- Second line of insulation between the soldered side of a mains circuit board and the grounded steel floor below it.
- Board: 141 x 38 mm, corners rounded to 2 mm, its underside 6.4 mm above the floor.
- Four metal pillars, 4.2 mm in diameter, rise from the floor to the board. From the board's front left corner they stand at (4.5, 16), (4.5, 32), (109.5, 16) and (137, 34) mm.
- Next to the board, steel stands 0.8 mm beyond its front edge and 1.9 mm beyond its left edge.
- It must stay in place without further fasteners, and is laid in before the board.
- Dry air; a board part may get hot in a fault, so it must not feed a flame.
- 20,000 a year.

With trimmed leads the air gap insulates by itself. The liner is there for the lead that was left long, or a drop of solder that falls.

A flat sheet is enough: 0.5 mm flame-retardant polycarbonate film with adhesive on one side, stuck to the floor. It is cut with a steel-rule die, which costs little and suits this volume.

It follows the board's outline and reaches 0.5 mm past it on every side, to 142 x 39 mm. That stays 0.3 mm short of the steel at the front edge. The corners are rounded to 2 mm.

Four holes of 4.8 mm drop over the pillars with 0.3 mm of play all round. They also locate the sheet while it is being stuck down.

The model, in OpenSCAD:

```openscad
// Board liner.

$fn = 96;

board = [141, 38];
board_r = 2;
shield_at = [57, 24];
shield_screws = [[-52.5, 8], [52.5, -8]];
board_holes = concat([for (p = shield_screws) shield_at + p], [[4.5, 16], [137, 34]]);
liner_t = 0.5;
liner_over = 0.5;
liner_hole = 4.8;

module liner() {
    linear_extrude(liner_t)
        difference() {
            translate(board / 2)
                offset(r = board_r)
                    square([for (s = board) s + 2 * liner_over - 2 * board_r], center = true);
            for (p = board_holes)
                translate(p)
                    circle(d = liner_hole);
        }
}

liner();
```
